- Houses the circuit board that drives a water cannon's motors; 100 a year.
- Datum: the centre of the box's back, on a steel plate with four M5 threads at ±40 and ±25 mm.
- Board: 140 × 96 × 1.6 mm, on 8 mm spacers with M3 studs at ±65 and ±43 mm.
- Lid: flat, 180 × 144 mm, with foam under it and four M4 screws at ±81 and ±63 mm.
- The cables enter through eight screwed glands, seven M12×1.5 and one M16×1.5. They come from three sides; the fourth stays clear.
- The plugs go onto the board after the cables have passed the glands, so fingers need room above it.
- It turns with the cannon, in heavy spray and near flames.

Eight threaded glands and a flat sealing face decide this box. At 100 a year a die for casting does not pay, and a folded box would have seams to seal. I mill it from solid 6061-T6 and paint it.

It is 180 × 144 × 64 mm with 5 mm walls and floor. A 5 mm wall gives a gland's 1.5 mm thread a little over three turns, so no nuts are needed inside. The glands sit 46 mm above the back. Cables then enter about 31 mm above the board, which leaves room to plug them in.

The pocket runs round a post in each corner, tapped M4 to 10 mm. The lid's screws end in these posts and never open into the pocket. The floor has four 5.5 mm holes for the mounting screws and four M3 threads for the spacers. All eight go right through. The spacers' studs are set in sealing threadlocker, which closes their threads. The mounting screws stand in clearance holes, and past plain heads spray would creep in from between the box and its plate. So each mounting screw gets an M5 bonded sealing washer, 1 mm thick, under its head before the board goes in. Washer and button head together stand less than 4 mm high, clear of the board on its 8 mm spacers. An M5 × 10 screw still reaches 4 mm into the plate, which is five turns.

CAD program (FreeCAD, mm):

```python
"""Monitor box."""

import math

import FreeCAD as App
import Part
from FreeCAD import Vector

PITCH = {3: 0.5, 4: 0.7, 5: 0.8, 6: 1, 8: 1.25, 10: 1.5, 12: 1.75, 16: 2, 20: 2.5}
CLEAR = {3: 3.4, 4: 4.5, 5: 5.5, 6: 6.6, 8: 9, 10: 11, 12: 13}


def both(half):
    return -half, half


def grid(xs, ys):
    return [(x, y) for x in xs for y in ys]


BOX_L = 180
BOX_W = 144
BOX_H = 64
BOX_WALL = 5
LID_SCREWS, BOX_SCREWS = grid((-81, 81), (-63, 63)), grid((-40, 40), (-25, 25))
GLAND_Z, TRUNK_GLAND = 46, (0, -36)
SMALL_GLANDS = {"pan switches": (270, -50), "pan motor": (270, -15), "tilt motor": (0, 0), "tilt switches": (0, 32), "barrel camera": (90, 50), "nozzle": (90, 18), "valve": (90, -15)}
MONITOR_BOARD = (140, 96)
BOARD_EDGE = 5
DOWN = Vector(0, 0, -1)


def outline(corners):
    """Face through square corners (x, y, radius)."""
    arcs = []
    for i, (x, y, r) in enumerate(corners):
        corner = Vector(x, y, 0)
        last, following = corners[i - 1], corners[(i + 1) % len(corners)]
        back = (Vector(last[0], last[1], 0) - corner).normalize() * r
        ahead = (Vector(following[0], following[1], 0) - corner).normalize() * r
        middle = corner + (back + ahead) * (1 - math.sqrt(0.5))
        arcs.append((corner + back, middle, corner + ahead))
    edges = []
    for arc, following in zip(arcs, arcs[1:] + arcs[:1]):
        edges.append(Part.Arc(*arc).toShape())
        edges.append(Part.LineSegment(arc[2], following[0]).toShape())
    return Part.Face(Part.Wire(edges))


def on(z, points):
    return [Vector(x, y, z) for x, y in points]


def holes(places, d, depth):
    return [Part.makeCylinder(d / 2, depth, place, DOWN) for place in places]


def blind_threads(places, d, depth):
    """Tapped holes, drilled three pitches deeper."""
    core, floor = d - PITCH[d], -depth - 3 * PITCH[d]
    tips = [Part.makeCone(core / 2, 0, 0.3 * core, place + Vector(0, 0, floor), DOWN) for place in places]
    return holes(places, d, depth) + holes(places, core, -floor) + tips


def rectangle(xs, ys, r):
    return outline([(xs[0], ys[0], r), (xs[1], ys[0], r), (xs[1], ys[1], r), (xs[0], ys[1], r)])


def box_gland(wall, along, d):
    """Hole through the monitor box's wall that faces this angle."""
    depth = BOX_WALL + 1
    outside = (BOX_W if wall % 180 else BOX_L) / 2
    hole = Part.makeCylinder(d / 2, depth, Vector(outside - depth, along, GLAND_Z), Vector(1, 0, 0))
    return hole.rotated(Vector(0, 0, 0), Vector(0, 0, 1), wall)


def board_holes(size):
    """In the corners, and midway along a long board."""
    return grid((*both(size[0] / 2 - BOARD_EDGE), *[0] * (size[0] > 150)), both(size[1] / 2 - BOARD_EDGE))


def box_room():
    """The monitor box's pocket, round a screw post in each corner."""
    x, y, post = BOX_L / 2 - BOX_WALL, BOX_W / 2 - BOX_WALL, 10.5
    corner = [(x, y - post, 6.5), (x - post, y - post, 3.5), (x - post, y, 6.5)]
    return outline([(sx * u, sy * v, r) for sx, sy in ((1, 1), (-1, 1), (-1, -1), (1, -1)) for u, v, r in corner[::sx * sy]])


def box_outline():
    return rectangle(both(BOX_L / 2), both(BOX_W / 2), 11)


box = box_outline().extrude(Vector(0, 0, BOX_H))
box = box.cut(box_room().translated(Vector(0, 0, BOX_WALL)).extrude(Vector(0, 0, BOX_H)))
box = box.cut(blind_threads(on(BOX_H, LID_SCREWS), 4, 10))
box = box.cut(holes(on(BOX_WALL, BOX_SCREWS), CLEAR[5], BOX_WALL))  # sealed by a bonded washer under each head
box = box.cut(holes(on(BOX_WALL, board_holes(MONITOR_BOARD)), 3, BOX_WALL))  # sealed by the studs' threadlocker
box = box.cut([box_gland(*g, 12) for g in SMALL_GLANDS.values()])
box = box.cut(box_gland(*TRUNK_GLAND, 16))

result = box.removeSplitter()
Part.show(result)
```
